- Connects a gear motor to the worm housing of a lifter's turning head, and backs one of the worm's bearings.
- Datum: the housing's end face, on the worm's axis.
- Housing: 47 mm bore; the taper bearing's outer ring lies 19.75 mm deep. Four M5 threads at ±28 x ±28 mm.
- Worm shaft: 14 mm, ending 2 mm outside the face.
- Gearbox: 70 mm square, 40 mm pilot 3 mm long, 14 mm shaft 27 mm long, holes at ±28 x ±28 mm. The shafts' ends need 1 mm between them.
- A coupling sleeve, 30 mm in diameter, turns around both shafts.
- A cover plate passes 36 mm ahead of the axis.
- Thrust on the bearing ring: up to 4.5 kN at the drive's peak.
- Ten a year; grease inside.

The shafts fix the distance: 2 mm of worm, 1 mm of gap and 27 mm of gearbox shaft make the body 30 mm thick.

A spigot of 46.96 mm reaches 19.75 mm into the housing. It centres the flange and backs the bearing's ring. With the edges broken, about 270 mm² of its end face bears, so 4.5 kN gives 17 MPa, which 6061-T6 takes easily.

One 40 mm bore runs through the whole length. It receives the gearbox's pilot and leaves 5 mm around the turning sleeve. Spigot and bore are turned in one chucking, because any offset between them would become an offset between the shafts.

The body starts as a 92 mm disc and is milled to 70 mm across, matching the gearbox. That leaves 1 mm to the cover plate. Four 5.5 mm holes let long M5 screws clamp gearbox and flange to the housing together.

The model, in build123d:

```python
"""Motor flange. z = 0 is the spigot's end, on the bearing's ring; the housing's end face lies at z = 19.75, and the gearbox at the top."""

import math
from collections import namedtuple
from build123d import *

DOWN = (0, 0, -1)
SIDES = (-1, 1)
STANDING = (Align.CENTER, Align.CENTER, Align.MIN)
CLEARANCE = {3: 3.4, 4: 4.5, 5: 5.5, 6: 6.6, 8: 9, 10: 11, 12: 13.5}  # ISO 273
FIT = 0.04
RING_BORE = 9
RING_CORD = 2
LEAD_IN = 0.5
Holes = namedtuple("Holes", "kind spots way d depth through pitch head", defaults=(True, None, None))
Turned = namedtuple("Turned", "outside inside grooves edge", defaults=((), (), LEAD_IN))


def plain(spots, way, d, depth, through=True):
    return Holes("plain", spots, way, d, depth, through)


def pilot(holes):
    """Diameter and depth of the drill that goes before a tap or a reamer."""
    if holes.kind == "tapped":
        return round(holes.d - holes.pitch, 1), holes.depth + 2 * holes.pitch
    return round(holes.d) - (0.25 if holes.d > 13 else 0.15), holes.depth + 1


def corners(x, y, z):
    return [(i * x, j * y, z) for i in SIDES for j in SIDES]


TAPER_OD = 47  # outside diameter
TAPER_T = 15.25  # width in all, back to back
WORM_BOX_X = 80
WORM_SHOULDER = 45
CAP_SPIGOT = WORM_BOX_X - WORM_SHOULDER - TAPER_T
END_D = 70
MOTOR_FLANGE_T = 30
MOTOR_PILOT = 40
MOTOR_SCREW = 28
MOTOR_FLANGE = Turned([(TAPER_OD - FIT, CAP_SPIGOT), (92, MOTOR_FLANGE_T)], [(MOTOR_PILOT, CAP_SPIGOT + MOTOR_FLANGE_T)])
MOTOR_FLANGE_HOLES = [plain(corners(MOTOR_SCREW, MOTOR_SCREW, CAP_SPIGOT + MOTOR_FLANGE_T), DOWN, CLEARANCE[5], MOTOR_FLANGE_T)]
RING_D = RING_BORE + 2 * RING_CORD


def toward(at, way, across=None):
    """A place whose z points along way."""
    return Location(Plane(at, x_dir=across, z_dir=way))


def outline(points):
    """A face through corners (x, y) or (x, y, radius)."""
    turning = sum(a[0] * b[1] - a[1] * b[0] for a, b in zip(points, [*points[1:], points[0]]))
    with BuildSketch(mode=Mode.PRIVATE) as shape:
        Polygon(*[p[:2] for p in (points if turning > 0 else points[::-1])], align=None)
        for x, y, radius in [p for p in points if len(p) == 3]:
            fillet(shape.vertices().sort_by_distance((x, y, 0))[0], radius)
    return shape.sketch


def contour(steps, edge, inner=False):
    """Points (radius, z) along turned steps, with every proud corner broken."""
    out, z, points = -1 if inner else 1, 0, []
    for k, (d, length) in enumerate(steps):
        for at, along, neighbour in ((z, 1, k - 1), (z + length, -1, k + 1)):
            rise = out * (d - steps[neighbour][0]) / 2 if 0 <= neighbour < len(steps) else math.inf
            c = min(edge, rise / 2, length / 3) if rise > 0 and d > (RING_D if inner else 0) else 0
            points += [(d / 2 - out * c, at), (d / 2, at + along * c)][::along] if c else [(d / 2, at)]
        z += length
    return points


def spin(points, mode=Mode.ADD):
    """Revolves corners (radius, z) about z."""
    revolve(Plane.XZ * outline(points), Axis.Z, mode=mode)


def turn(shape):
    length = sum(step[1] for step in shape.outside)
    spin(contour(shape.outside, shape.edge) + contour(shape.inside or [(0, length)], shape.edge, True)[::-1])
    for d, z, width in shape.grooves:
        spin([(d / 2, z), (d / 2 + 5, z), (d / 2 + 5, z + width), (d / 2, z + width)], Mode.SUBTRACT)


def drill(*tables):
    for holes in tables:
        with Locations(*[toward(p, holes.way) for p in holes.spots]):
            Cylinder(holes.d / 2, holes.depth, align=STANDING, mode=Mode.SUBTRACT)
            if holes.kind in ("tapped", "reamed") and not holes.through:
                Cylinder(pilot(holes)[0] / 2, pilot(holes)[1], align=STANDING, mode=Mode.SUBTRACT)
            if holes.kind == "countersunk":
                Cone(holes.head[0] / 2, holes.d / 2, (holes.head[0] - holes.d) / 2, align=STANDING, mode=Mode.SUBTRACT)
            if holes.kind == "counterbored":
                Cylinder(holes.head[0] / 2, holes.head[1], align=STANDING, mode=Mode.SUBTRACT)


def pad(w, l, h, at=(0, 0, 0), r=0, mode=Mode.ADD):
    """A block that stands on at, with its upright edges rounded."""
    with BuildSketch(Plane(at), mode=Mode.PRIVATE) as plan:
        RectangleRounded(w, l, r) if r else Rectangle(w, l)
    extrude(plan.sketch, h, mode=mode)


with BuildPart() as flange:
    turn(MOTOR_FLANGE)
    pad(END_D, END_D, CAP_SPIGOT + MOTOR_FLANGE_T, mode=Mode.INTERSECT)
    drill(*MOTOR_FLANGE_HOLES)

result = flange.part
```
